- Holds a drone's folded arm during transport; pushed in and pulled out by hand. 12,000 a year, four per aircraft.
- Datum: centre of the screw pattern on the frame beam's flat outer face. x points away from the beam, z along the arm.
- The beam has M4 threads at y = ±12, z = ±18.
- The arm's axis passes x = 74.7, y = 64 and runs about 2.4° off z in the x-z plane. It arrives from +x.
- Where it is held, the arm wears a hard rubber band, 43 mm outside.
- Hold against 40 N sideways at the motor; let go below 100 N there. The motor is 690 mm from the hinge and the cradle about 180 mm, so that is 153 to 383 N at the cradle.
- Sun, rain, pesticide, road vibration.

It needs a stiff strut with a springy jaw in one piece, 12,000 times a year. That suits injection moulding in PA6-GF30, and everything but the drilled screw holes opens along z.

The jaw is bored 43.2 mm in its middle plane and flares to about 44.5 mm at its faces, because the arm lies slightly askew. Its mouth faces +x and closes to 41.6 mm, 1.4 mm less than the band, with flared lips to guide the arm in. I estimate that it lets go at 70 N at the motor, or 268 N at the jaw. That sits inside the window but depends on friction and moisture, so it has to be tested.

The strut is 24 mm wide. Solid, it would sink and warp, so pockets from both sides leave a 2.5 mm web in the middle and ribs along the load. The foot is 4.2 mm thick and spreads to 38 x 46 mm round the four screws.

The model, in FreeCAD:

```python
"""Cradle. A ribbed strut with a jaw; its lips close 1.4 narrower than the arm's band, which leaves at about 70 N at the motor, twice the arm's weight."""

import FreeCAD as App
import Part
from FreeCAD import Vector
from math import cos, radians, sin, tan

SIDES = (1, -1)
X = Vector(1, 0, 0)
Z = Vector(0, 0, 1)
DRAFT = 1
CORNER_R, RIB_R = 1.25, 0.8  # inside corners of mouldings, between walls and at the roots of ribs
BAND_D = 43
CRADLE_REACH = 74.7
CRADLE_RISE = 64
CRADLE_W = 24
CRADLE_WEB = 2.5
CRADLE_SCREWS = (12, 18)


def corners(x, y):
    return [(a * x, b * y) for a in SIDES for b in SIDES]


def polar(r, angle, z=0):
    return Vector(r * cos(radians(angle)), r * sin(radians(angle)), z)


def both_sides(half):
    """A whole outline from its right half."""
    return half + [(-x, y) for x, y in reversed(half)]


def oblong(x0, x1, y0, y1):
    return [(x0, y0), (x1, y0), (x1, y1), (x0, y1)]


def pad(points, z0, z1, draft):
    """A counterclockwise outline extruded from z0 to z1, narrowing toward z1 by the draft."""
    rise = Z * (z1 - z0)
    inset = abs(z1 - z0) * tan(radians(draft))
    rim = [Vector(x, y, z0) for x, y in points]
    inward = [Z.cross(b - a).normalize() for a, b in zip(rim, rim[1:] + rim[:1])]
    top = [at + rise + (a + b) * (inset / (1 + a.dot(b))) for at, a, b in zip(rim, inward[-1:] + inward, inward)]
    sides = [[rim[k - 1], rim[k], top[k], top[k - 1]] for k in range(len(rim))]
    faces = [Part.Face(Part.makePolygon(loop + loop[:1])) for loop in (rim, top, *sides)]  # mitred corners
    return Part.makeSolid(Part.Shell(faces))


centre, half = Vector(CRADLE_REACH, CRADLE_RISE, 0), CRADLE_W / 2


def on_jaw(r, angle):
    at = centre + polar(r, angle)
    return at.x, at.y


strut = pad([(2, -17), (10, -17), (66, 42.5), (52, 84), (36, 60), (2, 17)], 0, half, DRAFT)
jaw = Part.makeCone(34, 33.6, half, centre)
plate = pad(oblong(0, 4.2, -19, 19), 0, 23, 0.5)
part = strut.fuse(jaw).removeSplitter().fuse(plate).removeSplitter()

# the strut's lower wall and its top at the plate, and its lower wall at the jaw
roots = [Vector(4.2, -17, half / 2), Vector(4.2, 1, half), Vector(58.2, 34.3, half / 2)]
part = part.makeFillet(CORNER_R, [e for e in part.Edges if any((e.CenterOfMass - at).Length < 1 for at in roots)])

part = part.cut(Part.makeCone(BAND_D / 2 + 0.1, BAND_D / 2 + 0.8, 13, centre))
mouth = [(centre.x + y, centre.y - x)
         for x, y in both_sides([(21.05, 2), (21.05, 8), (23.4, 13), (26, 14), (36, 11), (36, 50)])]
pockets = [[(4.2, -14), (8.5, -14), (19, -3), (19, 12), (4.2, -1)], [(4.2, 1.6), (19, 15.5), (19, 33.5), (4.2, 15)],
           [(21.5, 0), (33.5, 12.5), (33.5, 28.5), (21.5, 17)], [(21.5, 20.5), (33.5, 32), (33.5, 52), (21.5, 37)],
           [(36, 15), (56, 36.5), (49, 44), (36, 31)], [(36, 34.5), (46.5, 45.5), (43, 55), (41.8, 64), (36, 56)]]
pockets += [[on_jaw(24.8, a), on_jaw(31.6, a), on_jaw(31.6, a + 24), on_jaw(24.8, a + 24)] for a in range(70, 280, 28)]
part = part.cut(pad(mouth, 13, 0, DRAFT))
cores = [pad(pocket, half + 1, CRADLE_WEB / 2, DRAFT) for pocket in pockets]
part = part.cut([core.makeFillet(RIB_R, [e for e in core.Edges if e.CenterOfMass.z < half]) for core in cores])
part = part.fuse(part.mirror(Vector(0, 0, 0), Z)).removeSplitter()

part = part.cut([Part.makeCylinder(4.5 / 2, 5.5, Vector(-1, y, z), X) for y, z in corners(*CRADLE_SCREWS)])

result = part
Part.show(result)
```
